- Holds a balance's parked calibration weight (279 g, 70 mm across) down on its lifting arms while the balance is carried, even upside down: 3 to 5 N.
- Must let go of the weight completely once it has been lowered by 2 mm.
- Datum: pan axis, and the tops of two columns tapped M3 at (-48, ±22) mm.
- Weight: flat top at 2.5 mm when parked, with a 2.5 mm chamfer round it. The arms carry it at (±18.7, ±16) mm.
- Centre: a 12 mm weighed post passes through and must never be touched.
- Stopper: a 4 mm pin at (43.5, 0) mm whose head limits upward bending at 3.5 mm.
- Room: walls at x = ±55 mm, ceiling at 6.1 mm.
- 4,000 a year; no adjusting in assembly.

A leaf that is screwed down at one side and reaches over the weight gives the force without any setting. I use 0.5 mm spring steel 301, which bends each time the weight parks and comes back.

From the columns to the middle is 48 mm, and the mean width is about 76 mm. 3EI/L³ gives roughly 4 N per mm. Two pressed pips stand at 1.5 mm unbent, so the parked weight lifts them by 1 mm: about 4 N, to be confirmed by test. When the weight goes down 2 mm, 1 mm of air opens.

The pips press at (0, ±16) mm, between the arms, so the weight can't tip. Round them the sheet is dished by 2.7 mm, with sloping sides that clear the weight's chamfered rim.

The blank is laser-cut, then pressed. A 16 mm hole leaves 2 mm round the post, and an open notch 5 mm wide lets the leaf move freely along the stopper.

The part in CadQuery (millimetres):

```python
"""Spring holder."""

import cadquery as cq

PAD_Z = 17
CELL_H = 24
CELL_STEP = 1.5
CELL_Z = PAD_Z + CELL_STEP
CELL_TOP = CELL_Z + CELL_H
CARRIER_Z = CELL_TOP + CELL_STEP
CARRIER_T = 8
CARRIER_TOP = CARRIER_Z + CARRIER_T
SEAT_T = 2
WEIGHT_D, WEIGHT_H, WEIGHT_LIFT, WEIGHT_EDGE = 70, 10, 2, 2.5
POCKET_Y = 16
WEIGHT_Z = CARRIER_TOP + SEAT_T + WEIGHT_LIFT
COLUMNS, COLUMN_Z, COLUMN_L = [(-48, -22), (-48, 22)], 23.5, 40
STOPPER = (43.5, 0)
HOLDER_Z, HOLDER_T, HOLDER_R, HOLDER_BACK, HOLDER_HALF = COLUMN_Z + COLUMN_L, 0.5, 46, -53, 30
HOLDER_PRESS, PIP_H, PIP_R = 1, 1.2, 17  # drawn unbent; two pips between the arms press the parked weight with 4 N
HOLDER_HOLE, HOLDER_NOTCH, HOLDER_RISE = 16, 5, WEIGHT_Z + WEIGHT_H - HOLDER_PRESS - HOLDER_Z
M3_CLEAR = 3.4


def holder_form(lift):
    """What lies under the spring holder, or under a face that is lift above it."""
    r, high = WEIGHT_D / 2 - WEIGHT_EDGE + 0.7 + 0.4 * lift, HOLDER_RISE + PIP_H + lift
    half = (
        cq.Sketch()
        .polygon([(0, -8), (75, -8), (75, lift), (r + 2.6, lift), (r, high), (0, high), (0, -8)])
        .vertices(cq.selectors.NearestToPointSelector((r, high, 0)))
        .fillet(2 + lift)
        .reset()
        .vertices(cq.selectors.NearestToPointSelector((r + 2.6, lift, 0)))
        .fillet(2.5 - lift)
        .reset()
    )
    form = cq.Workplane("XZ").placeSketch(half).revolve(360, (0, 0, 0), (0, 1, 0))
    pip = cq.Workplane("XY").sphere(PIP_R - lift).rotate((0, 0, 0), (0, 1, 0), -90)
    for s in (-1, 1):
        form = form.cut(pip.translate((0, s * POCKET_Y, HOLDER_RISE + PIP_R)))
    return form


def holder_plan(height):
    back = (
        cq.Workplane("XY")
        .center(HOLDER_BACK / 2, 0)
        .rect(-HOLDER_BACK, 2 * HOLDER_HALF)
        .extrude(height)
        .edges("|Z")
        .fillet(4)
    )
    return cq.Workplane("XY").circle(HOLDER_R).extrude(height).union(back)


holder = (
    holder_plan(5)
    .cut(cq.Workplane("XY").circle(HOLDER_HOLE / 2).extrude(5))
    .cut(cq.Workplane("XY").pushPoints(COLUMNS).circle(M3_CLEAR / 2).extrude(5))
    .cut(
        cq.Workplane("XY")
        .center(STOPPER[0] + 3, 0)
        .slot2D(6 + HOLDER_NOTCH, HOLDER_NOTCH)  # notch for the stopper
        .extrude(5)
    )
    .intersect(holder_form(HOLDER_T))
    .cut(holder_form(0))
)

result = holder
```
